Five stiffeners run across under a cargo floor, a 5 mm aluminium panel that is lifted out for service. The panel rests on two rows of screws 686 mm apart, and the steel ledges that carry these leave 660 mm clear between them. The stiffeners stand 273 mm apart along a 1,642 mm floor with 500 kg spread over it, so each carries about 815 N. Screw heads on the chain covers lie 23 mm under the panel. The space below is damp and sees road dirt; 1,500 are needed a year.

With 23 mm of height, the section must be wide rather than deep. It also has to weld to the aluminium panel and leave with it, so it is a 6063-T6 box tube, 40 x 20 x 3, sawn to length with no other work.

A load of 815 N spread over 686 mm bends it by 70 N m. The tube's section modulus is 1,780 mm³, so it sees 39 MPa even if the panel gives no help. That stays under the roughly 65 MPa that this alloy keeps beside a weld. A load of 500 kg on one spot would be too much, so the floor is rated for spread loads.

The 20 mm height leaves 3 mm over the screw heads. At 656 mm long, each end stops 2 mm short of the ledge, so the floor drops in without jamming.

The model, in CadQuery:

```python
"""Cross member."""

import cadquery as cq

HULL_Y, SIDE_T = 365, 5  # outer face of the sides
INNER_Y = HULL_Y - SIDE_T
LEDGE_W = 30
SILL_W, TUBE_T, TUBE_R, MEMBER_H = 40, 3, 4, 20
MEMBER_L = 2 * (INNER_Y - LEDGE_W - 2)


height = MEMBER_H
length = MEMBER_L

bore = (
    cq.Workplane("XY")
    .box(SILL_W - 2 * TUBE_T, length, height - 2 * TUBE_T)
    .edges("|Y")
    .fillet(TUBE_R - TUBE_T)
)
tube = (
    cq.Workplane("XY")
    .box(SILL_W, length, height)
    .edges("|Y")
    .fillet(TUBE_R)
    .cut(bore)
    .translate((0, 0, -height / 2))
)

result = tube
```
